- Small gear of a two-part compound gear in a servo; it also forms that gear's bearing.
- It turns at 6,900 rpm on a fixed, greased steel pin of Ø0.99 mm and carries 0.018 N m.
- Datum: its lower end, z up. A fixed thrust face lies at z = −0.025, the next gear's end at z = 1.2.
- A 23-tooth wheel, Ø7 × 0.5 mm, occupies z = 0 to 0.5 and must turn with it, square to the axis.
- It drives a wheel at z = 0.6 to 1.1: 25 teeth, module 0.3, 25°, shift −0.71, tips Ø7.7, centre distance 4.9 mm, backlash 0.02 mm. That wheel runs at 2,200 rpm.
- 15,000 a year.

Eight teeth on 25 give the 3.1:1 asked for. Shifted out by 0.55 module, they have a 1.98 mm root, which leaves 0.49 mm of steel round a 1.0 mm bore. The load is 17.7/1.19 = 15 N, well within a hardened tooth of this width.

A hob cannot run out against a wheel that sits this close, so the wheel is a separate piece. I turn the lower 0.5 mm of the blank smaller, hob the teeth over the full length, and finish the stub at 2.78 mm. Those shortened teeth key into the wheel, and the shoulder above them holds it square. A 0.15 mm chamfer starts the press.

The length is 1.175 mm, 0.025 mm short of the next gear. The upper tooth ends slope back, so only a small ring near the bore rubs. 16MnCr5 is case-hardened for teeth and bore, and the stub and end faces are then ground.

The part in build123d (millimetres):

```python
"""First pinion. The pinion of compound gear k. Its teeth are turned down at the lower end, to a shoulder, and pressed into the wheel"""

import math
from collections import namedtuple
from build123d import *

LENGTH = 30
Mesh = namedtuple("Mesh", "pinion wheel pinion_d wheel_d shift centres face backlash")
MESHES = [
    Mesh(7, 23, 2.9, 7, 0.5, 4.4, 0.5, 0.03),
    Mesh(8, 25, 3.2, 7.7, 0.55, 4.9, 0.5, 0.02),
    Mesh(8, 25, 3.32, 7.57, 0.8, 4.9, 0.8, 0.02),
    Mesh(8, 25, 3.2, 7.7, 0.55, 4.9, 1.9, 0.012),
    Mesh(10, 27, 3.9, 8.65, 0.65, 5.7, 3.4, 0.012),
]
MODULE, PRESSURE_ANGLE = 0.3, 25
ROOT_FILLET = 0.25 * MODULE
LAYER_GAP, END_PLAY = 0.1, 0.025  # the end play is that of each of the three thrust faces on a pin
STUB_TOOTH_H = 0.4
STUB_CHAMFER = 0.15
OUTPUT_Y = LENGTH / 2 - 6.6
PIN_A_Y = OUTPUT_Y - MESHES[4].centres
PIN_B_Y = PIN_A_Y - MESHES[1].centres
GEAR_Y = {1: PIN_B_Y, 2: PIN_A_Y, 3: PIN_B_Y, 4: PIN_A_Y}
Bearing = namedtuple("Bearing", "bore d width")
UPPER_BEARING = Bearing(5, 8, 2)
LIP = 0.4
CEILING = LIP + UPPER_BEARING.width
WHEEL_TOP = {k + 1: CEILING + LAYER_GAP + sum(m.face + LAYER_GAP for m in MESHES[k + 1:]) for k in range(5)}
WHEEL_BOTTOM = {k: top + MESHES[k - 1].face for k, top in WHEEL_TOP.items()}
PINION_TOP = {k: WHEEL_TOP[k + 1] - LAYER_GAP + END_PLAY for k in GEAR_Y}
Pin = namedtuple("Pin", "y hole boss_d top boss end")
PIN_A = Pin(PIN_A_Y, 1.5, 2.5, 0.6, WHEEL_BOTTOM[2] + END_PLAY, 12)
PIN_B = Pin(PIN_B_Y, 1, 2.3, 3.6, WHEEL_BOTTOM[1] + END_PLAY, 11.05)
PIN_FOOT_CHAMFER = 0.1
GEAR_BORE = {1: PIN_B.hole, 2: PIN_A.hole, 3: PIN_B.hole, 4: PIN_A.hole}


def polar(radius, degrees):
    return radius * math.cos(math.radians(degrees)), radius * math.sin(math.radians(degrees))


def involute(angle):
    return math.tan(angle) - angle


Teeth = namedtuple("Teeth", "count shift tip_d thinned")


def pinion_teeth(k):
    """The pinion of compound gear k; 0 is the motor's."""
    mesh = MESHES[k]
    return Teeth(mesh.pinion, mesh.shift, mesh.pinion_d, mesh.backlash / 2)


def root_radius(teeth):
    return MODULE * (teeth.count / 2 + teeth.shift - 1.25)


def stub_teeth(k):
    """The shortened teeth of pinion k, which key it in wheel k."""
    teeth = pinion_teeth(k)
    return teeth._replace(tip_d=round(2 * (root_radius(teeth) + STUB_TOOTH_H), 2))


def tooth_flank(teeth):
    """Radius and half tooth angle at five points of an involute, from the root fillet or the base circle to the tip."""
    alpha = math.radians(PRESSURE_ANGLE)
    pitch = MODULE * teeth.count / 2
    base = pitch * math.cos(alpha)
    half = (MODULE * (math.pi / 2 + 2 * teeth.shift * math.tan(alpha)) - teeth.thinned) / (2 * pitch) + involute(alpha)
    first, last = (math.acos(min(base / r, 1)) for r in (root_radius(teeth) + ROOT_FILLET, teeth.tip_d / 2))
    return [(base / math.cos(angle), math.degrees(half - involute(angle))) for angle in (first + (last - first) * k / 4 for k in range(5))]


def gear_outline(teeth):
    """Spur teeth, with one tooth on +x."""
    flank, root, step = tooth_flank(teeth), root_radius(teeth), 360 / teeth.count
    (start, thick), (tip, land) = flank[0], flank[-1]
    foot = start if start < root + 2 * ROOT_FILLET else root + ROOT_FILLET
    with BuildSketch() as outline:
        with BuildLine():
            for at in (k * step for k in range(teeth.count)):
                for side in (-1, 1):
                    points = [polar(r, at + side * a) for r, a in flank]
                    ThreePointArc(*points[:3])
                    ThreePointArc(*points[2:])
                    if foot < start:
                        Line(polar(foot, at + side * thick), points[0])
                ThreePointArc(polar(tip, at - land), polar(tip, at), polar(tip, at + land))
                ThreePointArc(polar(foot, at + thick), polar(root, at + step / 2), polar(foot, at + step - thick))
        make_face()
    return outline.sketch


def underside(y, z):
    """A place on the middle plane that looks down."""
    return Plane((0, y, z), x_dir=(1, 0, 0), z_dir=(0, 0, -1))


def pinion_length(k):
    return WHEEL_BOTTOM[k] - PINION_TOP[k]


def pinion_blank(k):
    """Radius and height of the outside of pinion k: the stub with its lead-in, a shoulder, and tooth ends that stand back from the thrust face."""
    teeth, stub, shoulder, length = pinion_teeth(k), stub_teeth(k).tip_d / 2, MESHES[k - 1].face, pinion_length(k)
    return [
        (stub - STUB_CHAMFER, 0), (stub, STUB_CHAMFER), (stub, shoulder), (teeth.tip_d / 2, shoulder),
        (teeth.tip_d / 2, length - LAYER_GAP + END_PLAY), (root_radius(teeth) - 0.05, length),
    ]


k = 1

teeth, length = pinion_teeth(k), pinion_length(k)
outline = gear_outline(teeth._replace(tip_d=teeth.tip_d + 0.04))
with BuildPart() as pinion:
    with BuildSketch(Plane.XZ):
        Polygon((0, 0), *pinion_blank(k), (0, length), align=None)
    revolve(axis=Axis.Z)
    extrude(outline, amount=length, dir=(0, 0, 1), mode=Mode.INTERSECT)
    with Locations(underside(0, 0)):
        CounterSinkHole(GEAR_BORE[k] / 2, GEAR_BORE[k] / 2 + PIN_FOOT_CHAMFER, length, 90)

result = pinion.part
```
